This piece closes the underside of a small servo that drives through mud and splashes. Datum: output axis and joint face, z 0, downward negative; mm.

- Middle case: outline x −4.0 to 11.2, y ±4.5. Its lip enters 1.2 deep, within x −3.5 to 4.9, y ±3.9, cut back round the first screw.
- Board: 8.2 × 7.6 × 0.8 inside that outline, underside z −2.1. Its power chip, at (2.2, −0.75), gives its heat to the cover through a soft pad 1.75 thick.
- Motor: 6.0 across at (8.1, 1.0), back at z −3.6, on a 0.25 rubber dot squeezed by a fifth, with silicone grease round its can to keep water out. Wires run from it to the board.
- Lead: flat, 2.4 × 0.8, centre z −3.1, leaving at x −4.0 in a grommet with 0.4 of rubber beside and below it. It must stay soldered when the cover comes off.
- Screws: M1.2 at (−2.95, 3.45), (10.15, −3.45), underside of heads z −3.8, heads 1.9 × 0.6.
- Room below: to z −6.7.
- 5,000 a year.

A metal cover can take the chip's heat, so this is milled 6061-T6, black anodised. The pad stands on the bay's floor, which is 0.5 mm thick.

The base lies at z −4.8. That leaves 1.0 mm under the motor's pocket, and lets the screw heads sink into corner notches 1.0 mm deep, 0.4 mm below the surface.

The notch at (−2.95, 3.45) ends at a radius of 1.05 mm about the screw, and the bay's floor lies 0.5 mm lower than the head's seat. A bay that ends at the same radius breaks into the notch, through a slot about 1.3 mm long and 0.5 mm high, which lets mud and water in to the board. So the bay keeps metal out to a radius of 1.3 mm about this screw, from its floor up to z −3.5, for a wall of 0.24 mm at its thinnest. The rounds beside this metal are 0.35 mm, not the bay's 0.55 mm, to spare the grommet's inner lip, and take a 0.6 mm cutter.

The board rests on a 0.4 mm ledge along each side, with the space between open for parts and wire loops. A gap 4.0 mm wide joins this bay to the motor's pocket for the wires.

The motor's pocket is 6.1 mm across, so it comes within 0.05 mm of the end face. It is opened there 2.1 mm wide, since so thin a skin would tear in milling.

For the lead there is a notch, not a hole: 3.2 mm wide and open to the joint. The cover therefore lifts away over the grommet with every wire still in place.

The part in build123d (millimetres):

```python
"""Bottom cover. Here z = 0 is the base and Z points up to the joint face at 4.8, the brief's z 0."""

import math
from build123d import *

CASE_L, CASE_W, CORNER_R = 15.2, 9.0, 0.6
CABLE_END = -4.0
MOTOR_END = CABLE_END + CASE_L
CASE_MID = CABLE_END + CASE_L / 2
SIDE = CASE_W / 2
LOWER_SEAM = 4.8
EDGE = 0.15
SEAM_EDGE = 0.06  # the broken edge that marks each seam
WINDOW_W = 2.1
WINDOW_FOOT = 1.0
NOTCH_R, NOTCH_DEPTH = 1.05, 1.0
SCREW_INSET = 1.05
SCREWS = [(CABLE_END + SCREW_INSET, SIDE - SCREW_INSET), (MOTOR_END - SCREW_INSET, SCREW_INSET - SIDE)]
SCREW_CLEAR = 1.3
MOTOR_AT = (8.1, 1.0)
MOTOR_BORE = 6.1  # leaves a gap for grease; the motor is not bonded here
BAY_X0, BAY_X1, BAY_SIDE, BAY_FLOOR, BAY_R = -3.5, 4.9, 3.9, 0.5, 0.55  # the board's bay in the cover
BOSS_R, LEDGE_W, GATE_W = 1.05, 0.4, 4.0  # screw boss, the board's ledges, the way to the motor
COLLAR_R, COLLAR_TOP, COLLAR_ROOT_R = 1.3, 1.3, 0.35  # round the boss's foot, a wall between the screw's notch and the bay
BOARD_FOOT = 2.7
LEAD_D = 0.8
LEAD_Z = 1.7
GROMMET_WALL = 0.4
EXIT_W, EXIT_FOOT = 3 * LEAD_D + 2 * GROMMET_WALL, LEAD_Z - LEAD_D / 2 - GROMMET_WALL  # a notch, open to the seam
THIN_LEAD_IN = 0.15
ON_TOP = (Align.CENTER, Align.CENTER, Align.MAX)


def level(z):
    return Plane.XY.offset(z)


def rim(part, z):
    """The outer edges of the largest flat face at height z."""
    faces = part.faces().filter_by(Plane.XY).filter_by_position(Axis.Z, z - 1e-4, z + 1e-4)
    return faces.sort_by(SortBy.AREA)[-1].outer_wire().edges()


def body_outline():
    with BuildSketch() as outline:
        with Locations((CASE_MID, 0)):
            RectangleRounded(CASE_L, CASE_W, CORNER_R)
    return outline.sketch


def bay_outline(inset=0.0, corner=BAY_R, side_inset=0.0):
    """The board's bay, clear of the screw boss; side_inset narrows it to leave the ledges."""
    with BuildSketch() as outline:
        with Locations(((BAY_X0 + BAY_X1) / 2, 0)):
            Rectangle(BAY_X1 - BAY_X0 - 2 * inset, 2 * (BAY_SIDE - inset - side_inset))
        with Locations(SCREWS[0]):
            Circle(BOSS_R + inset, mode=Mode.SUBTRACT)
        fillet(outline.vertices(), corner)
    return outline.sketch


def bay_floor_outline():
    """The bay between its ledges, clear of the collar round the boss's foot."""
    with BuildSketch() as outline:
        with Locations(((BAY_X0 + BAY_X1) / 2, 0)):
            RectangleRounded(BAY_X1 - BAY_X0, 2 * (BAY_SIDE - LEDGE_W), BAY_R)
        with Locations(SCREWS[0]):
            Circle(COLLAR_R, mode=Mode.SUBTRACT)
        roots = [v for v in outline.vertices() if math.dist((v.X, v.Y), SCREWS[0]) < 2 * COLLAR_R]
        fillet(roots, COLLAR_ROOT_R)
    return outline.sketch


def window_outline():
    """The motor's bore, opened through the end wall."""
    with BuildSketch() as outline:
        with Locations(MOTOR_AT):
            Circle(MOTOR_BORE / 2)
            Rectangle(MOTOR_BORE, WINDOW_W, align=(Align.MIN, Align.CENTER))
    return outline.sketch


with BuildPart() as cover:
    with BuildSketch():
        add(body_outline())
    extrude(amount=LOWER_SEAM)
    chamfer(rim(cover, 0), EDGE)
    chamfer(rim(cover, LOWER_SEAM), SEAM_EDGE)
    # Corner notches that sink the screw heads
    with BuildSketch():
        for x, y in SCREWS:
            with Locations((x + math.copysign(NOTCH_R, x), y + math.copysign(NOTCH_R, y))):
                RectangleRounded(4 * NOTCH_R, 4 * NOTCH_R, NOTCH_R)
    extrude(amount=NOTCH_DEPTH, mode=Mode.SUBTRACT)
    with Locations(*[(*at, LOWER_SEAM) for at in SCREWS]):
        Hole(SCREW_CLEAR / 2)
    # The board's bay, with a ledge along each side
    with BuildSketch(level(BOARD_FOOT)):
        add(bay_outline())
    extrude(amount=LOWER_SEAM - BOARD_FOOT, mode=Mode.SUBTRACT)
    with BuildSketch(level(COLLAR_TOP)):
        add(bay_outline(side_inset=LEDGE_W))
    extrude(amount=BOARD_FOOT - COLLAR_TOP, mode=Mode.SUBTRACT)
    # Below the collar's top, the bay stays clear of the first screw's notch
    with BuildSketch(level(BAY_FLOOR)):
        add(bay_floor_outline())
    extrude(amount=COLLAR_TOP - BAY_FLOOR, mode=Mode.SUBTRACT)
    # The motor's pocket, open to the window and to the bay
    with BuildSketch(level(WINDOW_FOOT)):
        add(window_outline())
        with Locations(MOTOR_AT):
            Rectangle(MOTOR_BORE, GATE_W, align=(Align.MAX, Align.CENTER))
    extrude(amount=LOWER_SEAM - WINDOW_FOOT, mode=Mode.SUBTRACT)
    with Locations((*MOTOR_AT, LOWER_SEAM)):
        Cone(MOTOR_BORE / 2, MOTOR_BORE / 2 + THIN_LEAD_IN, THIN_LEAD_IN, align=ON_TOP, mode=Mode.SUBTRACT)
    # Notch for the lead, so that the cover comes off with all wires in place
    with Locations((CABLE_END, 0, EXIT_FOOT)):
        Box(BAY_X0 - CABLE_END + BAY_R, EXIT_W, LOWER_SEAM, align=(Align.MIN, Align.CENTER, Align.MIN), mode=Mode.SUBTRACT)

result = cover.part
```
